- Holds an action camera on top of a quadcopter's nose, with its tilt adjustable.
- Coordinates: y aft, z up, x from the centreline.
- Two plates, 22 mm apart, stand on either side and are screwed toward each other.
- Round posts cross between them: 3.5 mm diameter at (−125, 58) and 5 mm at (−114.5, 54.8).
- Camera: two fingers 15 mm wide that fit 3.2 mm gaps either side of a 3 mm prong, on an M5 bolt with nut.
- Below, a flight camera looks forward from (−133, 38); its view must stay open.
- A cover's roof begins at y = −105, z = 67.
- Load: 15 N in any direction, 30 mm above the bolt.
- Sun, rain and vibration. 150 a year.

Two posts already cross the gap, so the mount threads onto both and can't turn. PA12 sintered from powder gives the prongs, bores and curved underside in one piece, with no mould to pay for at 150 a year.

The body is 22.1 mm wide, so the plates squeeze it by 0.1 mm. Each bore is 0.4 mm over its post, with three ribs at each end that interfere by 0.15 mm and take up the play.

I put the bolt at (−114.5, 66.5), directly above the larger post. The middle prong is 3 mm and the outer ones about 6.3 mm, thick enough to sink the bolt's head and nut by 3.2 mm. If the middle prong alone took the sideways load, 15 × 38 / (14 × 3² / 6) = 27 MPa, still below PA12's yield of about 45.

A 24 mm radius hollow arches the front lip over the flight camera's view.

The part in CadQuery (millimetres):

```python
"""Action camera mount."""

import math

import cadquery as cq

M5_CLEAR = 5.2
M2_POST_D = 3.5
M3_POST_D = 5
FIT = 0.1  # by which the plates squeeze the mount
PLAY = 0.4  # across a printed seat or sleeve
CRUSH, CRUSH_R, CRUSH_L = 0.15, 0.6, 3  # ribs by which a printed sleeve grips its standoff: interference, radius, length
LEAD_IN = 0.3
CAGE_GAP = 22
CAGE_X = CAGE_GAP / 2
INSERT_X = CAGE_X + FIT / 2
CAGE_POSTS = [(-137, 30), (-125, 58)]
MOUNT_POST = (-114.5, 54.8)
PIVOT, PRONG_R = (-114.5, 66.5), 7.2
PRONG_T, PRONG_GAP, FINGER_R = 3, 3.2, 7.9
BOLT_RECESS_D, BOLT_RECESS, M5_NUT_AF = 9.6, 3.2, 8.3
MOUNT_BASE = [(-132, 58.7, 0.8), (-128.5, 61.4, 2), (-123.5, 62, 2), (-121.7, 66.5), (-107.3, 66.5), (-110, 58, 3), (-110, 50.6, 3), (-118, 50.6, 3), (-123, 54.6, 3), (-129, 54.6, 1)]
BROW_R, BROW_AT = 24, (-153, 58)  # an upright hollow that arches the lip over the flight camera's lens
SIDES = (1, -1)


def outline(corners):
    """A sketch through corners (u, v) or (u, v, radius)."""
    points = [c[:2] for c in corners]
    shape = cq.Sketch().polygon(points + points[:1])
    for corner in corners:
        if len(corner) == 3:
            nearest = cq.selectors.NearestToPointSelector((*corner[:2], 0))
            shape = shape.reset().vertices(nearest).fillet(corner[2])
    return shape.reset()


def symmetric(corners):
    return corners + [(-u, v) for u, v in reversed(corners)]


def turned(corners):
    """A solid turned about x from half of its profile."""
    return cq.Workplane("XY").polyline(symmetric(corners)).close().revolve(360, (0, 0, 0), (1, 0, 0))


def gripping_bore(place, post_d, half):
    """For a standoff across the frame at (y, z).

    A bore along x with a lead-in at both ends. Three tapered crush ribs stand inside each end.
    """
    r = (post_d + PLAY) / 2
    bore = turned([(half, 0), (half, r + LEAD_IN), (half - LEAD_IN, r)])
    rib = turned([(CRUSH_L / 2, 0), (CRUSH_L / 2, CRUSH_R / 3), (CRUSH_L / 2 - CRUSH_R, CRUSH_R)])
    rib_x = half - LEAD_IN - CRUSH_L / 2
    rib_at = post_d / 2 - CRUSH + CRUSH_R
    for angle in (30, 150, 270):
        a = math.radians(angle)
        for side in SIDES:
            bore = bore.cut(rib.translate((side * rib_x, rib_at * math.cos(a), rib_at * math.sin(a))))
    return bore.translate((0, *place))


def at_pivot(x):
    """A workplane across the bolt, with its origin on the bolt's axis."""
    return cq.Workplane("YZ", origin=(x, *PIVOT))


mount = (
    cq.Workplane("YZ", origin=(-INSERT_X, 0, 0))
    .placeSketch(outline(MOUNT_BASE))
    .extrude(2 * INSERT_X)
    .union(at_pivot(-INSERT_X).circle(PRONG_R).extrude(2 * INSERT_X))
)

for side in SIDES:  # gaps for the camera's two fingers
    start = side * (PRONG_T + PRONG_GAP) / 2 - PRONG_GAP / 2
    gap = (
        at_pivot(start)
        .circle(FINGER_R)
        .extrude(PRONG_GAP)
        .union(at_pivot(start).center(0, 3).rect(24, 14).extrude(PRONG_GAP))
    )
    mount = mount.cut(gap)

mount = mount.cut(at_pivot(-INSERT_X).circle(M5_CLEAR / 2).extrude(2 * INSERT_X))
mount = mount.cut(at_pivot(-INSERT_X).circle(BOLT_RECESS_D / 2).extrude(BOLT_RECESS))
nut = at_pivot(INSERT_X).polygon(6, M5_NUT_AF / math.cos(math.pi / 6)).extrude(-BOLT_RECESS)  # for the bolt's nut
mount = mount.cut(nut)

brow = (
    cq.Workplane("XY")
    .cylinder(50, BROW_R)
    .rotate((0, 0, 0), (1, 0, 0), 15)
    .translate((0, *BROW_AT))
)
mount = mount.cut(brow)

mount = mount.cut(gripping_bore(CAGE_POSTS[1], M2_POST_D, INSERT_X))
mount = mount.cut(gripping_bore(MOUNT_POST, M3_POST_D, INSERT_X))

result = mount
```
